The guard arch of an underwater robot comes in two plastic halves that butt together at its crown. Each half is a beam 108 mm deep and 60 mm thick, with 9 mm holes at 150 and 290 mm from the joint, 28 mm above and below mid-depth. This part must carry the bending across the joint, from one side face only. The feet stand 916 mm to either side, and a touch on the quay puts 2.4 kN on the crown, in the plane of the arch. Eight a year, in sea water.

As a plain beam, the arch has its greatest moment at the joint: 2.4 kN × 1,832/4 = 1.10 kN m. The plate carries it on edge, so depth counts most. I make it 100 mm deep, which leaves 4 mm of the beam showing above and below, and 5 mm thick. The stress is 1,100,000/(5 × 100²/6) = 132 MPa at the joint. The full moment still crosses the inner pair of holes, which leave a second moment of area of 345,500 mm⁴; there it is 1,100,000 × 50/345,500 = 159 MPa, against about 190 for the yield of 5052-H32. At 3 mm it would be 220 MPa even at the joint, and the plate would yield.

At 640 mm it reaches 30 mm past the outer holes. The wide spread of the screws spares the plastic: the four on one side stand 75.4 mm from their middle and share the full moment at 1,100,000/(4 × 75.4) = 3,650 N each, or 3,650/(8 × 60) = 7.6 MPa in the beam on average, and more near the plate.

Sheet 5052 stands sea water well. The plate is laser-cut with its eight 9 mm holes and 4 mm corners. Its edges are then broken, so that the powder coat holds on them.

The model, in FreeCAD:

```python
"""Splice plate."""

import FreeCAD as App
import Part
from FreeCAD import Vector

CLEAR = {3: 3.4, 4: 4.5, 5: 5.5, 6: 6.6, 8: 9, 10: 11, 12: 13, 16: 17}  # clearance holes
ARCH_DEEP = 108
SPLICE, SPLICE_HOLES = (640, 100, 5), [(x, v) for x in (150, 290) for v in (26, 82)]


def through(plate, centres, d):
    """Round holes cut in a plate, so that they run right through it."""
    box = plate.BoundBox
    holes = [Part.makeCylinder(d / 2, box.ZLength + 2, Vector(x, y, box.ZMin - 1)) for x, y in centres]
    return plate.cut(holes)


length, width, thick = SPLICE
plate = Part.makeBox(length, width, thick, Vector(-length / 2, -width / 2, -thick / 2))
plate = plate.makeFillet(4, [e for e in plate.Edges if abs(e.BoundBox.ZLength - thick) < 0.01])
plate = through(plate, [(k * x, ARCH_DEEP / 2 - v) for x, v in SPLICE_HOLES for k in (-1, 1)], CLEAR[8])

result = plate
Part.show(result)
```
